A robot's elbow needs a mechanical end stop that is sacrificed in a crash. It hangs under the forearm and strikes a cast block on the arm below. Distances are from the elbow's axis.

- Forearm: a slot 12.7 mm wide and 5 deep, its walls running from 85 to 133 mm, with M4 threads at 109 and 125 mm.
- The block's end meets the part's side 63 mm from the axis, in either direction. It stands from 1 to 10 mm below the slot's floor; the lower arm's surface is at 10 mm.
- Urethane pads, 16 x 8 x 4 mm, sit on both sides, centred at 64 mm. Over the pads it may be 26 mm wide.
- Motor torque of 74 N m against the stop must leave no bend.
- A crash carries 24 J. The force must stay below 5 kN, to spare the castings.
- Replaceable from below; 1,000 a year, plus spares.

The part has to be strong enough for the motor and weak enough for the casting, so its yield strength matters more than its hardness. I choose soft S235 plate, 7.94 mm thick, laser-cut to 78 x 12.5 mm and zinc plated.

The block strikes about 22 mm out from the slot's walls. The motor's 74 N m makes 74 / 0.063 = 1.17 kN there, and 26 N m at the root. The section modulus is 7.94 × 12.5² / 6 = 207 mm³, so the stress is 125 MPa, about half of yield. A crash bends it fully at 235 × 310 mm³ = 73 N m, which is 3.3 kN. Stronger plate than the minimum raises that, so a crash test should confirm the 5 kN limit.

The slot's walls take the side load, and two countersunk M4 screws only hold the finger up. It clears the lower arm by 2 mm.

The model, in build123d:

```python
"""Stop finger. Its countersunk face, which looks down, lies at its full thickness."""

import math
from build123d import *

CLEARANCE = {3: 3.4, 4: 4.5, 5: 5.5, 6: 6.6, 8: 9}  # ISO 273
SUNK_HEAD = 8.96
FINGER_TIP = -55
FINGER_END = -133
FINGER_W = 12.5
FINGER_T = 7.94
FINGER_SCREWS = [(-109, 0), (-125, 0)]


def grid(dx, dy, x=0):
    return [(x + a * dx / 2, b * dy / 2) for a, b in ((-1, -1), (1, -1), (1, 1), (-1, 1))]


def at_level(points, z):
    return [(x, y, z) for x, y in points]


def corner_arcs(corners):
    """Start, middle and end of the arc at each corner."""
    arcs = []
    for before, (x, y, r), after in zip(corners[-1:] + corners[:-1], corners, corners[1:] + corners[:1]):
        p, u, v = Vector(x, y), Vector(before[0] - x, before[1] - y).normalized(), Vector(after[0] - x, after[1] - y).normalized()
        half = math.radians(u.get_angle(v)) / 2
        arcs.append((p + u * (r / math.tan(half)), p + (u + v).normalized() * (r / math.sin(half) - r), p + v * (r / math.tan(half))))
    return arcs


def outline(corners):
    """A face from corners (x, y, radius)."""
    arcs, edges = corner_arcs(corners), []
    for (start, middle, end), (following, _, _) in zip(arcs, arcs[1:] + arcs[:1]):
        if (start - end).length > 1e-6:
            edges.append(Edge.make_three_point_arc(start, middle, end))
        if (end - following).length > 1e-6:
            edges.append(Edge.make_line(end, following))
    return Face(Wire(edges))


def rounded_box(w, h, r, x=0, y=0):
    return [(x + u, y + v, r) for u, v in grid(w, h)]


with BuildPart() as finger:
    with BuildSketch():
        add(outline(rounded_box(FINGER_TIP - FINGER_END, FINGER_W, 1, (FINGER_TIP + FINGER_END) / 2)))
    extrude(amount=FINGER_T)
    with Locations(*at_level(FINGER_SCREWS, FINGER_T)):
        CounterSinkHole(CLEARANCE[4] / 2, SUNK_HEAD / 2, counter_sink_angle=90)

result = finger.part
```
